Under a small steering servo, this cover encloses the control board and carries the heads of the four case screws. Take z = 0 at its underside and the origin at the middle of the 40.8 x 20.2 mm case. The case above meets it at z = 4.4, on a film of soft sealant that keeps the mud out, and hangs two ribs down to z = 3.6, their outer faces 18.32 apart; these locate it. The board lies at z = 2.6 to 3.6, with screw heads reaching down to 1.3 at (1.6, ±6.6). A PET film 0.1 thick, glued to the cover's floor, insulates the board from the metal. M2 screws pass at (±18.4, ±8.2); their heads are 3.5 across and 1 high, seat at z = 1.2, and pull with about 250 N each. At x = -18.3 the lead's rubber flange bears outward on the end wall above z = 3.7, under a 20 N pull. The servo sees mud and parcel post, and 6,000 are needed a year.

The cover is seen from outside and must not scuff, so it is 6061-T6, milled from bar in two set-ups and anodised black.

The tray's long walls are 0.9 mm thick, which leaves 18.4 mm between them: 0.04 a side on the ribs. The floor is 0.8 mm and the film on it 0.1 mm, so 0.4 mm stays free under the board's screw heads. At the lead's end the wall is 2.1 mm thick, to put its inner face at x = -18.3 behind the rubber flange.

Posts of 2.7 mm radius stand round the screws. Corner reliefs 1.2 mm high take the heads, which end 0.2 mm above the underside. Each head bears on 5.8 mm², so 250 N gives 43 MPa. A 0.9 mm bevel runs round the bottom edge.

The model, in build123d:

```python
"""Bottom cover."""

from build123d import *

ON_FLOOR = (Align.CENTER, Align.CENTER, Align.MIN)
FROM_LEFT = (Align.MIN, Align.CENTER)
LENGTH, WIDTH, CORNER_R = 40.8, 20.2, 1
SEAM_Z = 4.4
SCREW_X = 18.4
SCREW_Y = 8.2
SCREW_HOLE_D = 2.2
SCREWS = [(x, y) for x in (-SCREW_X, SCREW_X) for y in (-SCREW_Y, SCREW_Y)]
EDGE_BREAK = 0.15
CHAMBER_X = -18.3
POCKET_R = 1.6  # inside corners of milled pockets
BASE_BEVEL, RELIEF_H, RELIEF_R = 0.9, 1.2, 2.1
FLOOR_T = 0.8
TRAY_WALL = 0.9
POST_R = 2.7


def case_plan():
    with BuildSketch() as plan:
        RectangleRounded(LENGTH, WIDTH, CORNER_R)
    return plan.sketch


def corners_plan(radius):
    """The four corners of the case, each reaching this far past its screw."""
    with BuildSketch() as plan:
        with GridLocations(2 * (SCREW_X + radius), 2 * (SCREW_Y + radius), 2, 2):
            RectangleRounded(4 * radius, 4 * radius, radius)
    return plan.sketch


def tray_plan(inset=0.0):
    """The room in the bottom cover, between its four screw posts; the thick end wall backs the grommet's inner flange."""
    with BuildSketch() as plan:
        with Locations((CHAMBER_X + POCKET_R, 0)):
            Rectangle(LENGTH / 2 - TRAY_WALL - CHAMBER_X - 2 * POCKET_R, WIDTH - 2 * (TRAY_WALL + POCKET_R), align=FROM_LEFT)
        add(corners_plan(POST_R + POCKET_R), mode=Mode.SUBTRACT)
        offset(amount=POCKET_R - inset)
    return plan.sketch


def level(z):
    return Plane.XY.offset(z)


with BuildPart() as cover:
    with BuildSketch():
        add(case_plan())
    extrude(amount=SEAM_Z)
    chamfer(cover.edges().group_by(Axis.Z)[0], BASE_BEVEL)
    chamfer(cover.edges().group_by(Axis.Z)[-1], EDGE_BREAK)
    # Corner reliefs for the screw heads
    with BuildSketch():
        add(corners_plan(RELIEF_R))
    extrude(amount=RELIEF_H, mode=Mode.SUBTRACT)
    # Room for the board
    with BuildSketch(level(FLOOR_T)):
        add(tray_plan())
    extrude(amount=SEAM_Z, mode=Mode.SUBTRACT)
    with Locations(*SCREWS):
        Cylinder(SCREW_HOLE_D / 2, SEAM_Z, align=ON_FLOOR, mode=Mode.SUBTRACT)

result = cover.part
```
